This wall closes one side of a lunar craft's box body and carries thrusters and a leg. Two a year. Points are (x from the middle, height over the floor) in mm, seen from outside.
- Height 265.5 to the removable deck; width 880.
- Holes 15 inside the outer face: floor, 4 mm rivets, x ±75, ±225, ±375; deck, M4 screws, ±140, ±400.
- Eight 25 N thrusters, valve 16 across, M4 screws 14 either side: (-366, 201), (-272, 205), (-236, 105), (-140, 85), leaning 20, 18, 20, 25 degrees, nozzles down and away from the middle; upright (95, 85), (138, 127), (183, 81), (230, 145).
- Leg: M5 at (±22, 28.5/47.5); 32 mm plug at (0, 125.5); tongue 10 x 44 at (-5.75, 38).
- Corner fittings: M6 at (±372, 25/51), (±336, 38).
- Lander pin: 10 mm at (300, 38).
- 4 mm rivets: (±420, 155/245), (14.25, 163/233).
- Radio: M4 at (353/393, 206/250); 11 mm lead at (373, 228).

The wall has to join floor and deck and place many fittings accurately, at two a year. Laser cutting puts every hole in one flat sheet without tooling, and two bends make the joints.

I use 1.5 mm 5052, which takes a 2 mm inside bend. The flanges are 24 mm deep, so the fixing line at 15 leaves 9 mm to the edge. The lower flange has 4.1 mm rivet holes. The upper one has 5.4 mm holes for press-in nuts, because the deck must come off again and 1.5 mm is too thin to tap.

Each thruster gets an 18 mm opening, 1 mm clear round its valve. Its two screw holes are turned by the lean angle, so the wall itself sets the cant and nobody has to adjust it. The tongue's slot is 12 x 46, 1 mm clear all round. Four larger openings, two of 36 x 90 and two of 80 x 34, sit mostly in the upper half. Paint covers the sheet.

The part in build123d (millimetres):

```python
"""Front wall, where it stands in the craft: the floor's top is z = 467, and the outer face lies at y = -500."""

import math
from build123d import *

SIDE, CORNER = 1000, 60
BELLY, TOP = 465, 735
FLOOR_T = 2
DECK_T = 2.5
WALL_T = 1.5
FLANGE, BEND_R = 24, 2
HALF = SIDE / 2
INNER = HALF - WALL_T
WALL_END = HALF - CORNER
WALL_LOW, WALL_HIGH = BELLY + FLOOR_T, TOP - DECK_T
SEAM = 15  # rivets and screws from the back of a flange
FLOOR_RIVETS = (-375, -225, -75, 75, 225, 375)
DECK_SCREWS = (-400, -140, 140, 400)
WEB_RIVET_Z = (630, 700)
CORNER_RIVET_X, CORNER_RIVET_Z = 420, (622, 712)
WALL_SLOTS = ((-47, 637, 36, 90), (47, 637, 36, 90), (-150, 675, 80, 34), (150, 675, 80, 34))  # x, z, wide, high
PLUG_WAY = 32
RIVET_HOLE = 4.1
CLINCH_HOLE = 5.4
CLEAR = {3: 3.4, 4: 4.5, 5: 5.5, 6: 6.6, 8: 9, 10: 10.5}
DRIVE_FOOT = 40
FOOT_SEAT = 1.5
FOOT_X = 22
FOOT_Z = (14, 33)
FOOT_HOLES = [(x, z) for x in (-FOOT_X, FOOT_X) for z in FOOT_Z]
LEAD_Z = 111
HIP_Z = 520
SWING_Z = HIP_Z - DRIVE_FOOT + FOOT_SEAT
FITTING_H, FITTING_Z = 44, SWING_Z + sum(FOOT_Z) / 2
CORNER_BOLTS = ((372, 13), (372, -13), (336, 0))  # along the wall, and from the fitting's middle
TONGUE_T = 10
HOLD_DOWN_PIN = 300
THRUSTERS = ((-366, 668, 20), (-272, 672, 18), (-236, 572, 20), (-140, 552, 25), (95, 552, 0), (138, 594, 0), (183, 548, 0), (230, 612, 0))  # x, z, cant; mirrored on the rear wall, so that they trim yaw
POST_SCREWS = [(-14, 0), (14, 0)]
THRUSTER_VALVE = (16, 34)
DRUM_AT = (-597, -225)
SHELF_SCREWS = (-40, 40)
WALL_BOXES = {
    "Relay radio": (0, (425, 697), (170, 80, 62), [(x, y) for x in (-72, -32) for y in (-24, 20)], (-52, -2)),
    "Stereo camera": (1, (-360, 675), (100, 80, 28), [(-32, -25), (-32, 25), (32, -25), (32, 25)], (0, 0)),
    "Flood lamp": (1, (-170, 680), (50, 72, 24), [(0, -25), (0, 25)], (0, 0)),
    "Sun sensor": (1, (-65, 678), (44, 44, 18), [(-14, -14), (14, 14)], (0, 0)),
    "Arming plug": (1, (-215, 612), (44, 26, 16), [(-15, 0), (15, 0)], (0, 0)),
    "Landing camera": (1, (-90, 480), (56, 60, 18), [(-19, 14), (19, 14)], (0, 14)),
    "Mast sensor": (1, (365, 678), (110, 76, 19), [(-40, -25), (-40, 25), (25, -25), (25, 25)], (0, 0)),
    "Star sensor": (3, (-15, 730), (130, 100, 105), [(x, y) for x in (-45, 52) for y in (-40, -12)], (-22, -26)),
}
REGULATOR = (3, (110, 650), (120, 60, 40), [(-45, 0), (45, 0)], (0, 0))
CUT = Mode.SUBTRACT


def sin(angle):
    return math.sin(math.radians(angle))


def cos(angle):
    return math.cos(math.radians(angle))


def facing(point, way, x=None):
    """A place whose z axis points along way."""
    return Plane(origin=point, x_dir=x, z_dir=way).location


def bore(d, depth):
    """A hole from z = 0 down."""
    return Solid.make_cylinder(d / 2, depth, Plane.XY.offset(-depth))


def bend_radius(t):
    return max(BEND_R, t)


def lip(length, leg, t, angle=90):
    """A flange: it leaves the edge of a sheet that lies from z = 0 to t at y < 0, and bends up; leg is measured outside."""
    radius = bend_radius(t)
    back = (radius + t) * math.tan(math.radians(angle / 2))
    outer, inner = ([Vector(0, r * sin(a), radius + t - r * cos(a)) for a in (0, angle / 2, angle)] for r in (radius + t, radius))
    run = Vector(0, cos(angle), sin(angle)) * (leg - back)
    tip = [outer[2], outer[2] + run, inner[2] + run, inner[2]]
    edges = [Edge.make_three_point_arc(*outer), *(Edge.make_line(a, b) for a, b in zip(tip, tip[1:])), Edge.make_three_point_arc(*inner), Edge.make_line(inner[0], outer[0])]
    return Solid.extrude(Face(Wire(edges)), (length, 0, 0)).translate((-length / 2, 0, 0))


def shelf_screws():
    return [(SEAM - HALF, DRUM_AT[1] + y) for y in SHELF_SCREWS]


def wall(k, holes, windows=()):
    """Wall k as it would stand in front; holes are (d, [(x, z), ...]), windows (x, z, wide, high, corner radius)."""
    low, high = WALL_LOW + BEND_R + WALL_T, WALL_HIGH - BEND_R - WALL_T
    holes = [*holes, (RIVET_HOLE, [(way * CORNER_RIVET_X, z) for way in (-1, 1) for z in CORNER_RIVET_Z]), (RIVET_HOLE, [((1 if k != 3 else -1) * (SEAM - WALL_T / 2), z) for z in WEB_RIVET_Z]),
             (CLEAR[6], [(way * x, FITTING_Z + z) for x, z in CORNER_BOLTS for way in (-1, 1)]), (10, [(HOLD_DOWN_PIN, FITTING_Z)])]
    for side, (x, z), _, screws, lead in [*WALL_BOXES.values(), REGULATOR]:
        if side == k:
            holes += [(CLEAR[4], [(x + u, z + v) for u, v in screws]), (11, [(x + lead[0], z + lead[1])])]
    with BuildPart() as sheet:
        with BuildSketch(Plane.XZ.offset(INNER)):
            with Locations((0, (low + high) / 2)):
                Rectangle(2 * WALL_END, high - low)
            for d, spots in holes:
                with Locations(*spots):
                    Circle(d / 2, mode=CUT)
            for x, z, wide, tall, r in windows:
                with Locations((x, z)):
                    RectangleRounded(wide, tall, r, mode=CUT)
        extrude(amount=WALL_T)
        with Locations(facing((0, -HALF, low), (0, 1, 0), (1, 0, 0)), facing((0, -HALF, high), (0, 1, 0), (-1, 0, 0))):
            add(lip(2 * WALL_END, FLANGE, WALL_T))
        with Locations(*[(x, SEAM - HALF, low) for x in FLOOR_RIVETS]):
            add(bore(RIVET_HOLE, 2 * BEND_R), mode=CUT)
        with Locations(*[(x, SEAM - HALF, WALL_HIGH) for x in (*DECK_SCREWS, *[-y for _, y in shelf_screws() if k == 3])]):
            add(bore(CLINCH_HOLE, WALL_T), mode=CUT)
    return sheet.part


def thruster_spots(way):
    """On the front wall, or with way -1 on the rear wall."""
    return [Pos(way * x, z) * Rot(0, 0, -way * cant) for x, z, cant in THRUSTERS]


k = 0
spots = thruster_spots(1)

holes = [(THRUSTER_VALVE[0] + 2, spots), (CLEAR[4], [spot * Pos(*screw) for spot in spots for screw in POST_SCREWS]), (CLEAR[5], [(x, SWING_Z + z) for x, z in FOOT_HOLES]), (PLUG_WAY, [(0, SWING_Z + LEAD_Z)])]

result = wall(k, holes, [*[(*slot, 12) for slot in WALL_SLOTS], (-(WALL_T + TONGUE_T) / 2, FITTING_Z, TONGUE_T + 2, FITTING_H + 2, 1)])
```
